Needed: the link that passes a motor's torque from a finger's drive shaft into its plastic body, one on each side of the knuckle.

Measured along the knuckle axis from the finger's middle:
- Hub: its steel end face lies at 5.3 mm, and the link is drawn against it.
- Shaft: hexagon, 3.48 mm across flats, ending at 7.2 mm, tapped M2 in its end, with the thread's mouth countersunk to 2.6 mm.
- Finger's cheek: sintered nylon from 5.4 to 8.3 mm, reaching 8.5 mm round the axis. Nothing may stand out beyond 8.3 mm, as the next finger passes there.
- The gear housing ends at 5 mm, and a pin on one side of it at 5.2 mm; both stand still.

Torque: 0.75 N m a side in a hard grip, 2.5 N m in an overload. It reverses, and must not work loose. Rain and sweat get in. Yearly need: 1,600.

Steel has to hand 2.5 N m to nylon within 2.9 mm of thickness, so the torque must be spread at a large radius.

The boss has six lobes, 5.5 mm out and 3.8 mm at the bottom of the flutes. It is bedded in epoxy in the cheek. Over 2.1 mm of depth the flanks bear 2500 / (6 x 4.7 x 2.1 x 1.7) = 25 MPa, which sintered nylon stands. A 12 mm flange, 0.8 mm thick, lies sunk in the cheek, flush at 8.3 mm.

The shaft fits a 3.5 mm hexagon. It grips over less than 1.9 mm, as the shaft's end is chamfered, so I use 42CrMo4. The piece is turned from bar that is already hardened and tempered, fluted on the mill, and broached last, so that no heat distorts the fit. Nickel plating keeps off rust. A coat of 0.01 mm narrows the hexagon by 0.02 mm, which is all the play the shaft has, so the hexagon is broached wider by twice the coat and measures 3.5 mm when plated.

A countersunk M2 screw, set in medium-strength threadlocker, draws the cap onto the hub. Its head reaches down to 7.06 mm, into the countersunk mouth of the shaft's thread, and stays clear of the shaft. Retaining compound between shaft and hexagon takes up the play, so that the reversing torque works nothing loose. Six 1.2 mm holes pass through the lobes.

The part in FreeCAD (millimetres):

```python
"""Knuckle cap."""

import math

import FreeCAD as App
import Part
from FreeCAD import Vector

HUB_HALF = 5.3
SHAFT_AF = 3.5
CAP_D, CAP_FLANGE, CAP_HOLE_D, CAP_HOLE_R = 12, 0.8, 1.2, 4.4
LOBE_R = 5.5
FLUTE_R = 1.6
FLUTE_AT = 5.4
FORK_HALF = 8.3


def countersink(d, at, inward):
    """The 90 degree seat of an ISO 10642 head for a screw of diameter d."""
    return Part.makeCone(1.12 * d + 1, d / 2, 0.62 * d + 1, at - inward, inward)


def polar(shape, start_angle=0):
    return [shape.rotated(Vector(0, 0, 0), Vector(0, 0, 1), start_angle + 60 * i) for i in range(6)]


def lobes(z, height):
    flute = Part.makeCylinder(FLUTE_R, height, Vector(FLUTE_AT, 0, z))
    return Part.makeCylinder(LOBE_R, height, Vector(0, 0, z)).cut(polar(flute))


flange = Part.makeCylinder(CAP_D / 2, CAP_FLANGE, Vector(0, 0, FORK_HALF - CAP_FLANGE))
top_edge = max(flange.Edges, key=lambda e: e.CenterOfMass.z)
flange = flange.makeChamfer(0.2, [top_edge])
cap = flange.fuse(lobes(HUB_HALF, FORK_HALF - CAP_FLANGE - HUB_HALF)).removeSplitter()

corner_r = SHAFT_AF / 2 / math.cos(math.radians(30))
corners = [
    Vector(corner_r * math.cos(math.radians(60 * i)), corner_r * math.sin(math.radians(60 * i)), 0)
    for i in range(6)
]
shaft = Part.Face(Part.makePolygon(corners + corners[:1])).extrude(Vector(0, 0, FORK_HALF))
hole = Part.makeCylinder(CAP_HOLE_D / 2, FORK_HALF, Vector(CAP_HOLE_R, 0, 0))
cap = cap.cut([shaft] + polar(hole, start_angle=30))
cap = cap.cut(countersink(2, Vector(0, 0, FORK_HALF), Vector(0, 0, -1)))

result = cap.removeSplitter()
Part.show(result)
```
